- Crank shaft and first worm of a rotary table's tilt drive. A later stage holds the load, so this one may run back.
- Datum: the mesh, measured along the shaft, positive toward the crank. Millimetres.
- Gear: bronze, 18 teeth, module 1.5, 20°, throated for a right-hand worm, axis 22.5 away. Nine turns of the shaft give one of the gear, which needs 5.45 N m.
- Front support: plain 10 bore, −18 to −31.
- Rear support: sealed ball bearing 6201, 12 bore, from 92 to 102; it also takes the thrust.
- Between them a fixed bush leaves a 17 bore from 36 to 90.
- Handwheel: 12 bore, 4 mm key, hub from 102 to 132, grip at 55 radius. No more than 50 N by hand.
- The shaft goes in from the crank's end through a 22 bore.
- No shims are fitted, so the mesh must run free without setting.
- 600 a year; greased.

Eighteen teeth and nine turns call for two starts. On an 18 mm pitch diameter the lead angle is atan(3 / 18) = 9.5°, and at a friction of 0.10 the stage is about 60% efficient. The grip then needs 5.45 / (9 × 0.60 × 0.055) = 18 N. That lead may run back, which is allowed here.

The shaft is turned from 42CrMo4 in one piece with its thread and nitrided against wear. The thread is 21 mm across, so it passes the 22 mm bore, and it is cut 0.1 mm thin so that the mesh runs free without shims. The necks beside it are 14 mm, just under the thread's root, so the cutter runs out.

The gear pushes back with 5.45 / 0.0135 = 400 N. A 16 mm shank gives the bearing's inner ring a 2 mm shoulder, and an M10 nut clamps hub and ring against it, so thrust is held both ways. The bearing seat is 12.01 mm, a light press; the front journal is 9.96 mm and runs with 0.04 mm of play.

The part in build123d (millimetres):

```python
"""Input worm."""

from math import pi, radians, tan
from build123d import *

DRAFT = 1
PLAY = 0.04
EDGE = 0.5
KEYS = {4: (2.5, 1.8), 5: (3, 2.3)}  # DIN 6885 by width: depth in the shaft, depth in the hub
TILT_M = 2
INPUT_M = 1.5
INPUT_WORM_D = 18
INPUT_STARTS = 2
INPUT_PILOT, INPUT_NECK, INPUT_SHAFT, INPUT_SEAT = 10, 14, 16, 12
INPUT_TIP, INPUT_NOSE, INPUT_HALF, INPUT_SHOULDER = -29, -17, 12, 92  # along the shaft, from its mesh
BEARING_W = 10
BEARING_FIT = 0.01
CRANK_L = 36
CRANK_DISH = 6
WHEEL_M = 1.75
VEE_ANGLE = 120
BACKLASH = {WHEEL_M: 0.04, TILT_M: 0.04, INPUT_M: 0.1}  # taken off wheel and worm alike; the input pair runs without shims
SLOPE, FLANK, WEDGE = (tan(radians(a)) for a in (DRAFT, 20, VEE_ANGLE / 2))


def facing(origin, z_dir, x_dir):
    return Location(Plane(origin, x_dir=x_dir, z_dir=z_dir))


def stepped(start, *steps, bore=False):
    """The outline (r, z) of steps (diameter, end[, chamfer]), with every standing edge broken."""
    way, points = -1 if bore else 1, []
    for k, (d, end, *own) in enumerate(steps):
        r, c = d / 2, own[0] if own else EDGE
        first = c and (k == 0 or way * (d - steps[k - 1][0]) > 2 * c)
        last = c and (k == len(steps) - 1 or way * (d - steps[k + 1][0]) > 2 * c)
        points += [(r - way * c, start), (r, start + c)] if first else [(r, start)]
        points += [(r, end - c), (r - way * c, end)] if last else [(r, end)]
        start = end
    return points


def section(outside, inside=None):
    """The half section between two outlines (r, z), ready to revolve."""
    inside = inside or [(0, outside[0][1]), (0, outside[-1][1])]
    return Face(Wire.make_polygon([(r, 0, z) for r, z in outside + inside[::-1]]))


def grooves(*rings):
    """Square grooves and thread reliefs: (root diameter, from, to)."""
    for d, z0, z1 in rings:
        revolve(section([(d / 2 + 15, z0), (d / 2 + 15, z1)], [(d / 2, z0), (d / 2, z1)]), mode=Mode.SUBTRACT)


def key_seat(shaft, width, length, middle):
    """A closed keyway on the shaft's +x side."""
    add(key_on(shaft, width, middle) * make_key(width, length), mode=Mode.SUBTRACT)


def root_width(module):
    return pi * module / 2 + BACKLASH[module] - 2.5 * module * FLANK


def worm_thread(module, worm, half, starts=1):
    """Cuts a right-hand 20 degree worm from -half to half; a groove passes +x at z = 0."""
    root, lead = worm / 2 - 1.25 * module, pi * module * starts
    low, rise = root_width(module) / 2, 2.4 * module
    high = low + rise * FLANK
    groove = section([(root + rise, -high), (root + rise, high)], [(root, -low), (root, low)])
    turn = Solid.sweep(groove, Wire([Edge.make_helix(lead, lead, root)]), is_frenet=True)
    reach = int((half + high) / (pi * module)) + 1
    window = Solid.make_cylinder(worm, 2 * half + 2, Plane.XY.offset(-half - 1))
    for k in range(-reach - starts, reach + 1):
        part = turn.moved(Location((0, 0, k * pi * module))) & window
        if part and part.volume > 0.01:
            add(part, mode=Mode.SUBTRACT)


CRANK_START = INPUT_SHOULDER + BEARING_W
CRANK_END = CRANK_START + CRANK_L - CRANK_DISH
INPUT_WORM = stepped(INPUT_TIP, (INPUT_PILOT - PLAY, INPUT_NOSE, 1), (INPUT_NECK, -INPUT_HALF), (INPUT_WORM_D + 2 * INPUT_M, INPUT_HALF),
                     (INPUT_SHAFT, INPUT_SHOULDER, 0.3), (INPUT_SEAT + BEARING_FIT, CRANK_START), (INPUT_SEAT - 0.02, CRANK_END - 1), (10, CRANK_END + 13, 1))
INPUT_RELIEFS = [(INPUT_NECK, INPUT_HALF, -INPUT_NOSE), (7.8, CRANK_END - 1, CRANK_END + 2)]
INPUT_KEY = (CRANK_START + CRANK_END) / 2


def make_key(width, length):
    with BuildPart() as key:
        with BuildSketch():
            SlotOverall(length, width)
        extrude(amount=width)
    return key.part


def key_on(shaft, width, middle):
    return facing((shaft / 2 - KEYS[width][0], 0, middle), (1, 0, 0), (0, 0, 1))


with BuildPart() as worm:
    revolve(section(INPUT_WORM))
    grooves(*INPUT_RELIEFS)
    worm_thread(INPUT_M, INPUT_WORM_D, INPUT_HALF, INPUT_STARTS)
    key_seat(INPUT_SEAT, 4, 20, INPUT_KEY)

result = worm.part
```
